Two cable conduits cross a robot's elbow in a free bow and end on top of the arm. Design the bracket that holds their ends.

The arm offers a flat pad, 130 mm along the arm and 40 mm across, with two M8 threads 100 mm apart along it. Take the point midway between the threads as datum. The conduits arrive from the right, seen toward the wrist, level and at right angles to the arm, about 100 mm above the pad. Their end plane should lie about 45 mm to that side of the screws.

The conduits end in screwed glands, M90 and M63, with the larger one toward the wrist. Their lock nuts are 106 and 79 mm across the corners. Loose cables leave behind the glands and need four M4 threads for ties and bonding leads.

The bow tugs and sways with every move, in wood dust. Quantity: 300 a year, one each.

An upright wall on a short foot does the job, so this is one piece of sheet with one bend. I use 4 mm mild steel, powder coated. It is stiff enough for a wall about 150 mm high and takes M4 threads directly.

The lock nuts set the spacing of the glands. Side by side they need (106 + 79) / 2 = 92.5 mm, and I place the holes 94 mm apart. Between the holes, 90.6 and 63.6 mm across, 17 mm of sheet remains.

The foot is only 128 mm long, to suit the pad, but the glands need more. The wall therefore widens above the bend to 188 mm. The centres lie 96 and 104 mm up, so the large nut clears the foot and its screw heads. The four M4 threads sit in a row below the glands. They and the face round them are masked before coating, because a bonding lead needs bare metal. So is the foot under the heads of its two M8 screws, which bond the bracket to the arm.

The model, in CadQuery:

```python
"""Arm bracket.

The origin lies on the foot's underside where the bend begins, 36 mm from the brief's datum toward the conduits.
x points to the wrist, z up.
"""

import math
import cadquery as cq

WIDTH, DEPTH, T = 128, 50, 4
BEND = 2 * T  # outer radius
CLEAR = {4: 4.5, 8: 9}
BRACKET_SCREWS = [(-50, 36), (50, 36)]
THICK_GLAND, THIN_GLAND = (78, 90), (57, 63)
ARM_GLANDS = [(32, 96), (-62, 104)]
BRACKET_SPARES = [(x, 26) for x in (-48, -16, 16, 48)]  # for bonding leads and tie mounts
SPARE_THREAD = 4

# Corners of the wall (x, z, radius)
WALL = [
    (-64, 8, 0), (64, 8, 0), (64, 20, 0), (86, 80, 40),
    (86, 150, 45), (-102, 146, 35), (-102, 76, 20), (-64, 40, 20),
]

# Foot and bend
c = math.sqrt(0.5)
foot = (
    cq.Workplane("YZ", origin=(-WIDTH / 2, 0, 0))
    .moveTo(DEPTH, 0)
    .lineTo(0, 0)
    .threePointArc((-BEND * c, BEND - BEND * c), (-BEND, BEND))
    .lineTo(-T, BEND)
    .threePointArc((-T * c, BEND - T * c), (0, T))
    .lineTo(DEPTH, T)
    .close()
    .extrude(WIDTH)
    .edges("|Z and >Y")
    .fillet(10)
)
foot = foot.cut(
    cq.Workplane("XY").pushPoints(BRACKET_SCREWS).circle(CLEAR[8] / 2).extrude(T)
)

# Wall
wall = (
    cq.Workplane("XZ", origin=(0, -T, 0))
    .polyline([(x, z) for x, z, r in WALL])
    .close()
    .extrude(T)
)
for x, z, r in WALL:
    if r:
        wall = wall.edges(cq.selectors.NearestToPointSelector((x, -1.5 * T, z))).fillet(r)

# Gland holes and tapped holes
for gland, spot in zip((THICK_GLAND, THIN_GLAND), ARM_GLANDS):
    wall = wall.cut(
        cq.Workplane("XZ").pushPoints([spot]).circle((gland[1] + 0.6) / 2).extrude(3 * T)
    )
wall = wall.cut(
    cq.Workplane("XZ").pushPoints(BRACKET_SPARES).circle(SPARE_THREAD / 2).extrude(3 * T)
)

result = foot.union(wall)
```
